One of two legs under a 1.6 m chest, this one carries up to 1.3 kN, at worst all on its front foot. With the middle of its top as datum and x to the rear, the case's board lies on it 164 mm above the floor and reaches from x = −216 to 220; 8 mm coach screws enter by 59 mm at x = ±60 and ±150, the first 11 mm of each being plain shank. They pass through the board in 9 mm round holes at ±60 and in slots at ±150, 9 mm wide and 15 mm long in x. A square-ended beam, 60 wide and 45 high, lies against the board at x = 0 and ends 22 mm inside the leg's right face, and round feet of 22 mm diameter and 4 mm height are screwed on at x = ±188, their 4 mm screws reaching 32 mm in. Bare toes pass the front end; the room is heated in winter, and 300 are made a year.

The feet reach 199 mm from the middle, so the leg is 400 mm long. It is 160 mm high and 80 mm thick, sawn from a slab of glued oak staves with the grain upright, so its height hardly changes with the seasons. Its length lies across the grain and does change, by about 1% or 4 mm if the oak's moisture swings by four points; that shifts each outer coach screw by 1.5 mm, and the board's slots leave it 3.5 mm each way. The front is a full 40 mm radius, kind to toes, and the front foot still fits inside it by 1 mm.

Upright grain means that the coach screws hold in end grain. Each gets an 8 mm bore, 14 deep, for its shank, then a 5.5 mm pilot down to 64 mm, in which 45 mm of thread grips.

The beam's housing is 60.4 mm wide, 45 high and 22 deep. A router leaves round corners, so at both corners the cut runs on past the end face, and the beam's square end can bottom.

CAD program (CadQuery, mm):

```python
"""Left leg. The origin is the middle of its underside, 160 below the brief's datum; x to the rear, y to the left, z up."""

import cadquery as cq

pilot_d = 2.8
leg_t, leg_l, leg_h = 80, 400, 160
glide_pilot = 33
glide_ys = (-188, 188)  # from the middle of the leg; the front ones are the tipping line
inner_bolt_ys, outer_bolt_ys = (-60, 60), (-150, 150)
bolt_d = 8
shank_bore = 14
bolt_pilot_d = 5.5
bolt_pilot = 64
bolt_ys = sorted(inner_bolt_ys + outer_bolt_ys)
beam_w, beam_h, beam_in_leg = 60, 45, 22
pocket_w, relief_r = beam_w + 0.4, 10.5  # the cutter runs on at both corners, to clear the beam's square end
side = -1

# glued oak staves with the grain upright, drawn as one
leg = (
    cq.Workplane("XY")
    .moveTo(leg_l / 2, -leg_t / 2)
    .lineTo(leg_l / 2, leg_t / 2)
    .lineTo(-(leg_l - leg_t) / 2, leg_t / 2)
    .threePointArc((-leg_l / 2, 0), (-(leg_l - leg_t) / 2, -leg_t / 2))
    .close()
    .extrude(leg_h)
)

relief_x = pocket_w / 2 - relief_r
pocket = (
    cq.Workplane("XY", origin=(0, side * leg_t / 2, leg_h))
    .rect(pocket_w, 2 * beam_in_leg)
    .extrude(-beam_h)
    .pushPoints([(-relief_x, 0), (relief_x, 0)])
    .slot2D(2 * beam_in_leg + 2 * relief_r, 2 * relief_r, 90)
    .extrude(-beam_h)
)

result = (
    leg.cut(pocket)
    .faces(">Z")
    .workplane(origin=(0, 0, leg_h))
    .pushPoints([(x, 0) for x in bolt_ys])
    .cboreHole(bolt_pilot_d, bolt_d, shank_bore, bolt_pilot)
    .faces("<Z")
    .workplane(origin=(0, 0, 0))
    .pushPoints([(x, 0) for x in glide_ys])
    .hole(pilot_d, glide_pilot)
)
```
